This carriage joins four rail blocks to a work table, reaching round a fixed cover. Datum: the middle between the blocks, on their tops; sizes are along, across, up.

- Blocks: centres ±26, ±36; M3 threads 20 by 20.
- Bed rims reach height 0 at 70 to 73 across. The cover is 146 wide. Its edges, from 65 across, start 10 up; between them its underside is 15.5 up, its top 18.
- Table: seat 33 up, M5 screws at ±35, ±82, a 6 mm dowel at 0, ±82.
- A belt runs along the middle, its top 4 up. At one end of travel the carriage passes over a pulley 23 across, 5.5 up.
- Belt clamp: M4 threads at ±21.5, 16.5; shoulders 1 up. Its body, 26 long, 4 to 21.5 across, rises 13.
- A home flag needs two M3 threads at -44, 34 and 41.

It carries 8 kg and a 40 N press; the belt pulls 125 N. Length at most 110. We need 600 a year.

The gap between bed rim and cover is 10 mm, so the plate that passes through it is 8 thick with 1 mm free on each side. Outside the cover, risers 12 thick climb to the table with 3 mm of side clearance.

That outline is constant along the travel, so it is an extrusion in 6063-T6, sawn to 100. Block pads and riser tops are extruded with stock and faced, because they set how true the table runs.

Over the belt the underside has a tunnel 24 wide, which leaves 0.5 mm a side at the pulley. The plate would be only 2 mm thick there, so a bridge 44 wide arches over, 7 thick and 1.5 below the cover. A window lets the belt clamp's body up into it.

Half the load, 59 N, acts 46 mm outside each rail: 2.7 N·m on 100 by 8 mm is 2.5 MPa, and the wing bends under 0.01 mm.

CAD program (build123d, mm):

```python
"""Y saddle. Pads and risers are extruded with stock, and faced. Here z = 0 lies 12 below the brief's datum, the blocks' tops."""

from collections import namedtuple
from build123d import *

CUT = Mode.SUBTRACT
UP = (0, 0, 1)
DOWN = (0, 0, -1)
RIGHT = (1, 0, 0)
BACK = (0, 1, 0)


def both(size, middle=0):
    return middle - size, middle + size


def grid(xs, ys, zs=0):
    """Every combination of the given coordinates."""
    xs, ys, zs = (v if isinstance(v, (tuple, list, range)) else [v] for v in (xs, ys, zs))
    return [(x, y, z) for x in xs for y in ys for z in zs]


PITCH = {3: 0.5, 4: 0.7, 5: 0.8, 6: 1, 8: 1.25}
CORE = {3: 2.5, 4: 3.3, 5: 4.2, 6: 5, 8: 6.8}
CLEAR = {3: 3.4, 4: 4.5, 5: 5.5, 6: 6.6, 8: 9}
COUNTERBORE = {3: 6.2, 4: 7.8, 5: 9.5, 6: 11}
DOWEL_L = 16
DOWEL_SEAT = 6.03
LEAD_IN = 0.4
Guide = namedtuple("Guide", "w h pitch sink block_w block_l block_h under holes thread")
MGN12 = Guide(12, 8, 25, 4.5, 27, 45.4, 13, 3, (20, 20), 3.5)
RAIL_SINK = 1
CARRIAGE_L = 100
CARRIAGE_Z = (13, 21)
BLOCKS_AT = both(26)
BLOCK_SINK = 3
TUNNEL_W = 24
TUNNEL_TOP = 19
BRIDGE_W = 44
BRIDGE_TOP = 26
JAW_WINDOW = 32
JAW_SCREWS = (both(21.5), 16.5)
FLAG_SCREWS = (-6, (-5, 2))
Drive = namedtuple("Drive", "stroke drawn motor idler side stops home buffer", defaults=["Buffer"])
Y_STROKE = 400
Y_ENDS = both((Y_STROKE + CARRIAGE_L) / 2)
Y_RAILS = both(36)
Y_DRIVE = Drive(Y_STROKE, -Y_STROKE / 2, 258.5, -274, 1, grid(Y_ENDS, Y_RAILS[0]), Pos(Y_ENDS[0], Y_RAILS[1]) * Rot(0, 0, 180))
SADDLE_W, RISER_T, SADDLE_TOP = 176, 12, 45
RISERS, TABLE_SCREWS = both((SADDLE_W - RISER_T) / 2), both(35)  # with a dowel between each pair
PLATE_T = 8


def span(size):
    """A pair of limits, or a width about zero."""
    return sorted(size) if isinstance(size, (tuple, list)) else both(size / 2)


def facing(at, way):
    return Location(Plane(origin=at, z_dir=way))


def block(x, y, z, mode=Mode.ADD):
    limits = [span(v) for v in (x, y, z)]
    with Locations(tuple(low for low, _ in limits)):
        Box(*(high - low for low, high in limits), align=Align.MIN, mode=mode)


def rods(points, way, d, length, mode=Mode.ADD):
    with Locations(*(facing(p, way) for p in points)):
        Cylinder(d / 2, length, align=(Align.CENTER, Align.CENTER, Align.MIN), mode=mode)


def holes(points, way, d, depth):
    rods(points, way, d, depth, CUT)


def outline(plane, corners):
    """A sketch through corners (a, b) or (a, b, radius)."""
    with BuildSketch(plane) as sketch:
        Polygon(*(c[:2] for c in corners), align=None)
        for a, b, r in (c for c in corners if len(c) > 2 and c[2]):
            fillet(sketch.vertices().sort_by_distance((a, b, 0))[0], r)
    return sketch.sketch


def rectangle(a, b, r=0):
    (a0, a1), (b0, b1) = span(a), span(b)
    return [(a0, b0, r), (a1, b0, r), (a1, b1, r), (a0, b1, r)]


def symmetric(half):
    return half + [(-c[0], *c[1:]) for c in reversed(half)]


def prism(axis, corners, length, mode=Mode.ADD):
    """An outline extruded along X (drawn in y, z), Y (x, z) or Z (x, y)."""
    low, high = span(length)
    plane, way = {"X": (Plane.YZ.offset(low), RIGHT), "Y": (Plane.XZ.offset(-low), BACK), "Z": (Plane.XY.offset(low), UP)}[axis]
    extrude(outline(plane, corners), high - low, dir=way, mode=mode)


def turned(corners, mode=Mode.ADD):
    """A half section (radius, z) revolved about Z."""
    revolve(outline(Plane.XZ, corners), Axis.Z, mode=mode)


def blind(points, way, d, depth, core, beyond):
    """Holes finished to d, in a drilled hole that runs on and ends in the drill's point."""
    with BuildPart(mode=Mode.PRIVATE) as hole:
        turned([(0, 0), (d / 2, 0), (d / 2, depth), (core / 2, depth), (core / 2, depth + beyond), (0, depth + beyond + 0.3 * core)])
    with Locations(*(facing(p, way) for p in points)):
        add(hole.part, mode=CUT)


def tapped(points, way, size, depth):
    blind(points, way, size, depth, CORE[size], 3 * PITCH[size])


def lead_ins(points, way, d):
    """Chamfers at the mouths of bores."""
    with Locations(*(facing(p, way) for p in points)):
        Cone(d / 2 + LEAD_IN, d / 2 - LEAD_IN, 2 * LEAD_IN, align=(Align.CENTER, Align.CENTER, Align.MIN), mode=CUT)


def screw_holes(points, way, size, depth, sink=0):
    holes(points, way, CLEAR[size], depth)
    if sink:
        holes(points, way, COUNTERBORE[size], sink)


def dowel_seats(points, way, d, depth):
    blind(points, way, d, depth, round(d - 0.2, 1), 0.5)
    lead_ins(points, way, d)


def block_seats(rails, stock):
    """A carriage's two faced pads, with the screw holes of four MGN12H blocks."""
    with Locations(*grid(0, rails, CARRIAGE_Z[0])):
        block(CARRIAGE_L, MGN12.block_w, (-RAIL_SINK - stock, 0))
    screw_holes(block_screws(MGN12, BLOCKS_AT, rails, CARRIAGE_Z[1]), DOWN, 3, PLATE_T + RAIL_SINK, BLOCK_SINK + RAIL_SINK)


def block_screws(guide, xs, ys, z):
    return [(x + a, y + b, z) for x, y, _ in grid(xs, ys) for a, b, _ in grid(both(guide.holes[0] / 2), both(guide.holes[1] / 2))]


def flag_place(drive):
    """The home flag, from the middle of the belt jaw."""
    return Pos(drive.stroke / 2 * (1 if drive.home.position.X < 0 else -1), 0, CARRIAGE_Z[1]) * drive.home


def carriage_seats(drive, top):
    """Screw holes for the belt jaw, and threads for the home flag."""
    screw_holes(grid(JAW_SCREWS[0], drive.side * JAW_SCREWS[1], top), DOWN, 4, top - CARRIAGE_Z[0], top - CARRIAGE_Z[1])
    with Locations(flag_place(drive)):
        holes(grid(*FLAG_SCREWS), DOWN, 3, PLATE_T + RAIL_SINK)


stock = 0

(low, high), edge, top = CARRIAGE_Z, SADDLE_W / 2, SADDLE_TOP + stock
with BuildPart() as part:
    prism("X", symmetric([(TUNNEL_W / 2, TUNNEL_TOP, 1), (TUNNEL_W / 2, low), (edge, low, 1), (edge, top), (edge - RISER_T, top), (edge - RISER_T, high, 1),
                          (BRIDGE_W / 2, high), (BRIDGE_W / 2, BRIDGE_TOP)]), CARRIAGE_L)
    prism("Z", rectangle(JAW_WINDOW, (3, BRIDGE_W / 2 + 0.5), 3.5), (low, BRIDGE_TOP), CUT)
    block_seats(Y_RAILS, stock)
    carriage_seats(Y_DRIVE, BRIDGE_TOP)
    tapped(grid(TABLE_SCREWS, RISERS, top), DOWN, 5, 13)
    dowel_seats(grid(0, RISERS, top), DOWN, DOWEL_SEAT, DOWEL_L / 2)

result = part.part
```
